Design the shell that carries a prosthetic right arm on the wearer's chest and shoulder, against skin and sweat; two are needed a year. Its inside follows a supplied torso scan. Positions are mm right, back and up from the body's midline at shoulder height.

The arm's lock needs a flat 65 mm seat facing sideways at (198, 0, 0), with a 15 mm wire way and four M4 screws on a 42 mm circle at 72, 144, 216 and 288 degrees from forward, clamped from inside by a flat 52 mm ring. Three chin-control cases, 34 x 32 mm, each with two M3 screws 20 mm apart, sit near (95, -60, 0), (76, -84, -33) and (122, 6, 58). Laid onto the wall, their 34 mm sides run along (-0.62, 0.3, 0.72), (-0.68, 0.2, 0.7) and (-1, -0.1, 0), with the two screws side by side across that line. Two M4 cable retainers sit near (110, 95, -40) and (95, 100, -72). Strap rivets of 4 mm sit in front at 78 right, 186 down, and behind at 68 right, 150 down. A knock twists the lock with 40 N m.

Every socket fits one body, so I print it in PA12 powder straight from the scan and paint it. The seats can grow out of the shell.

The wall is 4 mm. Over the top of the shoulder, an outer dome deeper than the inner one would thin it to about 3 mm at the chin case there and about 2 mm above the lock. So I make both domes 8 mm deep and the outside a little fuller just below, which leaves at least 4 mm; the inside stays on the scan. At the lock a boss runs out to the flat 65 mm face. Inside it I sink a 53 mm recess that leaves 5 mm of nylon, so the clamping ring lies flat. The screws leave a gap at the front of their circle, so their common centre lies 5.3 mm behind the lock's axis, and their squared distances from it add up to 1654 mm². At 40 N m the front pair, 23.17 mm from that centre, take the most, 40,000 x 23.17 / 1654 = 560 N each; even without friction that is 560 / (4 x 5) = 28 MPa on the hole walls, which PA12 stands.

Each chin case gets a flat pad raised from the curved wall. Its screw heads sit in 6.4 mm counterbores on the inside, and the rivet and retainer holes are countersunk there too, so all these heads stay off the skin. The chin cases' button heads are 1.65 mm high, and with 4 mm of nylon under them their counterbores would be only about 1.5 mm deep. I leave 3.5 mm under the heads, which makes the counterbores 2 mm deep. The lock's ring stands slightly proud and needs a pad. The outline is a shoulder cap, a band down chest and back, and one round the waist.

CAD program (CadQuery, mm):

```python
"""Right socket. The origin is the brief's, but x runs to the wearer's left, so his right is -x; y runs back and z up."""

import math
import cadquery as cq


def polar(radius, *angles):
    return [(radius * math.cos(math.radians(a)), radius * math.sin(math.radians(a))) for a in angles]


RIGHT_SEAT = (-198, 0, 0)
CLEARANCE = {3: 3.4, 4: 4.5}
SUNK_HEAD = 2.24
RIVET_HEAD = 7
RIGHT_TORSO = ((-312, 166, -140, 107), (-260, 166, -140, 108), (-200, 169, -136, 112), (-100, 183, -118, 112), (-40, 192, -90, 102), (0, 196, -68, 84), (28, 194, -50, 61), (57, 182, -30, 36))
TORSO_FULLNESS, TORSO_DRAFT, RIGHT_CROWN, RIGHT_WALL = 2.7, 3, 12, 4
RIGHT_OUTSIDE = (*RIGHT_TORSO[:-2], (28, 194, -51, 62), RIGHT_TORSO[-1])  # fuller in front and behind, where the wall slopes up to the crown
RIGHT_TRIM = [(-74, 75), (-225, 75), (-225, -118), (-135, -70, 70), (-86, -82, 30), (-88, -196, 22), (-225, -196), (-225, -308), (-150, -286, 200), (-28, -252, 42), (-28, -48, 60), (-66, 5, 60)]
SEAT_D = 65
SEAT_WALL = 5
BACKING_D = 52
SEAT_BOSS = [(0, -44), (46, -44), (51, -13, 30), (SEAT_D / 2, 0), (0, 0)]
FRONT_STRAP, REAR_STRAP = ((-78, -186), (98, -206)), ((-68, -150), (68, -150))  # ends as x, z
WAIST_SLOT = ((-45, -247), (-63, -242))
CHIN_SPOTS = {"elbow": ((-95, -60, 0), (0.62, 0.3, 0.72)), "wrist": ((-76, -84, -33), (0.68, 0.2, 0.7)), "shoulder": ((-122, 6, 58), (1, -0.1, 0))}
BACK_RETAINER_SPOT = ((-110, 95, -40), (-1, 0, 0.4))
CORD_END_SPOT = ((-95, 100, -72), (-1, 0, 0))
CHIN_L = 34
CHIN_W = 32
CHIN_PAD = 1.5
CHIN_FLOOR = 3.5  # nylon under the heads of the chin cases' screws
CHIN_SCREWS = [(0, 10), (0, -10)]
WIRE_WAY = 15
LOCK_SCREWS = polar(21, 72, 144, 216, 288)


def shift(x=0, y=0, z=0):
    return cq.Location(cq.Vector(x, y, z))


FLIP = cq.Location(cq.Vector(0, 0, 0), cq.Vector(1, 0, 0), 180)


def outline(workplane, points):
    """A closed outline through corners (u, v), or (u, v, radius) for a round one; the first is sharp."""
    drawn, last = workplane.moveTo(*points[0]), cq.Vector(*points[0])
    for before, (u, v, *size), after in zip(points, points[1:], points[2:] + points[:1]):
        here = cq.Vector(u, v, 0)
        if not size:
            drawn, last = drawn.lineTo(u, v), here
            continue
        a, b = ((cq.Vector(p[0], p[1], 0) - here).normalized() for p in (before, after))
        half = a.getAngle(b) / 2
        leg, rise = size[0] / math.tan(half), size[0] / math.sin(half) - size[0]
        start, middle, end = here + a * leg, here + (a + b).normalized() * rise, here + b * leg
        if (last - start).dot(a) > 1e-6:  # round corners with no room for a line between them join directly
            drawn = drawn.lineTo(start.x, start.y)
        drawn, last = drawn.threePointArc((middle.x, middle.y), (end.x, end.y)), end
    return drawn.close()


def placed(shape, places):
    return cq.Workplane().newObject([shape.moved(place) for place in places])


def drills(d, depth, places):
    """Cutters for a hole below each place."""
    return placed(cq.Workplane().circle(d / 2).extrude(-depth).val(), places)


def section(z, y0, y1, w, mid, slope):
    """The outline across Z at z: y0 to y1 wide at x = -mid, and out to x = -w. It leans in from mid by slope, the draft."""
    y, half, high = (y0 + y1) / 2, (y1 - y0) / 2, w - mid
    lean = min(slope * high, 0.6 * half)
    power = 2 / TORSO_FULLNESS
    turns = [k * math.pi / 400 for k in range(401)]
    rise = [abs(math.sin(t)) ** power if 0 < k < 400 else 0 for k, t in enumerate(turns)]
    fine = [cq.Vector(-mid - high * r, y + (half - lean * r) * math.copysign(abs(math.cos(t)) ** power, math.cos(t)), z) for t, r in zip(turns, rise)]
    run = [0]
    for a, b in zip(fine, fine[1:]):
        run.append(run[-1] + (b - a).Length)
    points = [fine[0]]
    for k in range(1, 12):
        s = run[-1] * k / 12
        i = max(j for j, length in enumerate(run) if length <= s)
        points.append(fine[i] + (fine[i + 1] - fine[i]) * ((s - run[i]) / (run[i + 1] - run[i])))
    points.append(fine[-1])
    ways = [cq.Vector(-way * high, -lean, 0).normalized() * (run[-1] / 12) for way in (1, -1)]
    curve = cq.Edge.makeSpline(points, tangents=ways, parameters=[float(k) for k in range(13)], scale=False)
    return cq.Wire.assembleEdges([curve, cq.Edge.makeLine(cq.Vector(-mid, y0, z), cq.Vector(-mid, y1, z))])


def rounded(row, depth):
    """Rows that close the top in a dome of this depth, from its foot up."""
    z, y0, y1, w = row
    y, out = (y0 + y1) / 2, []
    for f in (1, 0.99, 0.97, 0.93, 0.87, 0.8, 0.7, 0.6, 0.5, 0.4, 0.3, 0.2, 0.12):
        out.append((z - depth * (1 - math.sqrt(1 - f * f)), y + (y0 - y) * f, y + (y1 - y) * f, w * f))
    return out


def even(rows):
    """Rows at even steps, on curves that pass through the given ones and never overshoot them: a loft through uneven sections bulges."""
    steps = [math.hypot(b[0] - a[0], max(abs(v - u) for u, v in zip(a[1:], b[1:]))) for a, b in zip(rows, rows[1:])]
    rates = [[(v - u) / h for u, v in zip(a, b)] for a, b, h in zip(rows, rows[1:], steps)]
    slopes = [rates[0], *([2 * p * q / (p + q) if p * q > 0 else 0 for p, q in zip(a, b)] for a, b in zip(rates, rates[1:])), rates[-1]]
    out, count = [], min(max(round(sum(steps) / 15), 20), 40)
    for i in range(count):
        s, k = i * sum(steps) / (count - 1), 0
        while k < len(steps) - 1 and s > steps[k]:
            s, k = s - steps[k], k + 1
        t, h = s / steps[k], steps[k]
        out.append([(1 + 2 * t) * (1 - t) ** 2 * a + t * (1 - t) ** 2 * h * p + t * t * (3 - 2 * t) * b + t * t * (t - 1) * h * q for a, b, p, q in zip(rows[k], rows[k + 1], slopes[k], slopes[k + 1])])
    return out


def torso(rows, wall=0):
    """The wearer's right half through rows (z, w, front, back). With wall: the room inside, which runs 1 past the open sides."""
    rows = [(z, front, back, w) for z, w, front, back in rows]
    if wall:
        inner = []
        for k, r in enumerate(rows):
            low, high = rows[max(k - 1, 0)], rows[min(k + 1, len(rows) - 1)]
            thick = [wall * math.hypot(1, (high[i] - low[i]) / (high[0] - low[0])) for i in (1, 2, 3)]
            inner.append((r[0], r[1] + thick[0], r[2] - thick[1], r[3] - thick[2]))
        rows = [(inner[0][0] - 1, *inner[0][1:]), *inner[1:-1], (inner[-1][0] - wall, *inner[-1][1:])]
    # a dome no deeper outside than inside, so the wall doesn't thin over the shoulder
    rows = even(rows[:-1] + rounded(rows[-1], RIGHT_CROWN - RIGHT_WALL))
    near = [(rows[max(k - 1, 0)], rows[min(k + 1, len(rows) - 1)]) for k in range(len(rows))]
    steep = [min(math.hypot(1, max(abs(b[1] - a[1]), abs(b[2] - a[2])) / (b[0] - a[0])), 4) for a, b in near]
    mid = -1 if wall else 0
    return cq.Solid.makeLoft([section(*r, mid, math.tan(math.radians(TORSO_DRAFT)) * s) for r, s in zip(rows, steep)])


def skin(solid):
    return max(solid.Faces(), key=lambda f: f.Area())


outside, inside = torso(RIGHT_OUTSIDE), torso(RIGHT_TORSO, RIGHT_WALL)
outer_skin, inner_skin = skin(outside), skin(inside)


def on_socket(near, heading, within=False):
    """The place on the socket's outer wall next to a point, or on the inner wall below it; z points outward."""
    near, heading = cq.Vector(*near), cq.Vector(*heading)
    out = outer_skin.normalAt(near)
    reach = outer_skin.distance(cq.Vertex.makeVertex(near.x, near.y, near.z))
    spot = near + out * (reach if outside.isInside(near) else -reach)
    if within:
        wall = inner_skin.distance(cq.Vertex.makeVertex(spot.x, spot.y, spot.z))
        origin = spot - out * (wall + 0.1)
    else:
        origin = spot
    along = heading - out * out.dot(heading)
    return cq.Location(cq.Plane(origin, along, out))


def strap_end(ends, front):
    """The strap's right end on the skin, and the way the strap runs."""
    (x0, z0), (x1, z1) = ends
    chord = cq.Edge.makeLine(cq.Vector(x0, -300, z0), cq.Vector(x0, 300, z0)).intersect(inside)
    hits = [v.Center() for v in chord.Vertices()]
    return (min if front else max)(hits, key=lambda p: p.y).toTuple(), (x1 - x0, 0, z1 - z0)


def sunk(*spot):
    """The top of a head that lies just under a socket's skin side."""
    return on_socket(*spot, within=True) * FLIP * shift(z=-0.3)


def skin_sinks(part, d, head, spots):
    """Holes through a socket's curved wall, countersunk on the skin side."""
    mouths, sink = [sunk(*spot) * shift(z=0.6) for spot in spots], head + 1.2
    cone = cq.Solid.makeLoft([cq.Wire.makeCircle(r, cq.Vector(0, 0, r - sink / 2), cq.Vector(0, 0, 1)) for r in (sink / 2, sink / 4 + 0.5, 1)])
    return part.cut(placed(cone, mouths)).cut(drills(d, RIGHT_WALL + 1.5, mouths))


seat = cq.Location(cq.Plane(RIGHT_SEAT, (0, -1, 0), (-1, 0, 0)))
boss = outline(cq.Workplane("XZ"), SEAT_BOSS).revolve(360, (0, 0, 0), (0, 1, 0))
trim = outline(cq.Workplane("XZ", origin=(0, 200, 0)), RIGHT_TRIM).extrude(400)

chins = [on_socket(*spot) * shift(z=CHIN_PAD) for spot in CHIN_SPOTS.values()]
chin_pad = cq.Workplane().box(CHIN_L, CHIN_W, 12).val()
chin_room = cq.Workplane().box(CHIN_L + 1, CHIN_W + 1, 12).val()
chin_screws = [chin * shift(*p) for chin in chins for p in CHIN_SCREWS]

socket = (
    cq.Workplane(obj=outside)
    .union(placed(boss.val(), [seat]))
    .union(placed(chin_pad, [chin * shift(z=-6) for chin in chins]))
    .cut(cq.Workplane(obj=inside))
    .intersect(trim)
    .cut(placed(chin_room, [chin * shift(z=6) for chin in chins]))
    .cut(drills(BACKING_D + 1, 30, [seat * shift(z=-SEAT_WALL)]))
    .cut(drills(WIRE_WAY, SEAT_WALL, [seat]))
    .cut(drills(CLEARANCE[4], SEAT_WALL, [seat * shift(*p) for p in LOCK_SCREWS]))
    .cut(drills(CLEARANCE[3], CHIN_FLOOR, chin_screws))
    .cut(drills(6.4, 12, [p * shift(z=-CHIN_FLOOR) for p in chin_screws]))
)
socket = skin_sinks(socket, 4.1, RIVET_HEAD, (strap_end(FRONT_STRAP, True), strap_end(REAR_STRAP, False)))
socket = skin_sinks(socket, CLEARANCE[4], SUNK_HEAD * 4, (BACK_RETAINER_SPOT, CORD_END_SPOT))

(y0, z0), (y1, z1) = WAIST_SLOT
waist_slot = (
    cq.Workplane("YZ", origin=(-200, (y0 + y1) / 2, (z0 + z1) / 2))
    .slot2D(math.dist(*WAIST_SLOT) + 4, 4, math.degrees(math.atan2(z1 - z0, y1 - y0)))
    .extrude(100)
)
socket = socket.cut(waist_slot)

result = socket
```
